Two pivots in a hand clamp use the same pin, so at 50,000 clamps we need 100,000 a year.

At each pivot a 6 mm steel plate with a 5.15 mm bore turns between two 2.5 mm sheet walls, 6.35 mm apart inside. The hole is 5.1 mm in one wall and 4.1 mm in the other. The plate pushes sideways on the pin with up to 2,900 N, shared by both walls.

The pin has to stay in for the life of the tool and hold the walls together, but the plate must still swing freely after assembly, which is done by hand at a bench press. Nothing may stand more than 3 mm out from a wall, as hands pass close by. The tool lives among dust and damp.

Closing a plain rivet would draw the walls together and jam the plate. So this one has a shoulder. A 5 mm shank, 8.85 mm long, passes through the first wall and the gap, and stops on the inside of the second wall. Only a 4 mm tenon goes through that wall and is spun over outside. However hard it is spun, the walls stay 6.35 mm apart and the plate keeps its 0.35 mm of play.

Half of 2,900 N shears the tenon at 1,450 / 12.6 = 115 MPa and bends the shank to about 1,450 × 2.9 / 12.3 = 340 MPa. Bolt steel 23MnB4 should carry that unhardened, and it has to stay soft to be spun.

At 100,000 a year, cold heading makes the shank, shoulder and first head from wire with no cutting. Both finished heads are smooth domes, 7.2 mm across and 2.2 mm high, which overlap the holes and don't catch a hand. Nickel plating keeps off rust.

The part in CadQuery (millimetres):

```python
"""Long rivet."""

import cadquery as cq

GAP = 6.35  # between the walls, inside
RIVET_D, RIVET_TENON, RIVET_HEAD = 5, 4, (7.2, 2.2)  # the shoulder keeps the walls apart
FIXED_T = 2.5
CHEEK = GAP / 2 + FIXED_T
LONG_RIVET = (RIVET_D, RIVET_TENON, RIVET_HEAD, CHEEK, FIXED_T)


def rivet(d, tenon, head, half, wall):
    """A shoulder rivet as set, with a dome at each end; its tenon lies in the far wall."""
    r, top = head[0] / 2, half + head[1]
    dome = (r**2 + head[1] ** 2) / (2 * head[1])
    return (
        cq.Workplane("XZ")
        .moveTo(0, top)
        .radiusArc((r, half), dome)
        .lineTo(d / 2, half)
        .lineTo(d / 2, wall - half)
        .lineTo(tenon / 2, wall - half)
        .lineTo(tenon / 2, -half)
        .lineTo(r, -half)
        .radiusArc((0, -top), dome)
        .close()
        .revolve(360, (0, 0, 0), (0, 1, 0))
    )


result = rivet(*LONG_RIVET)
```
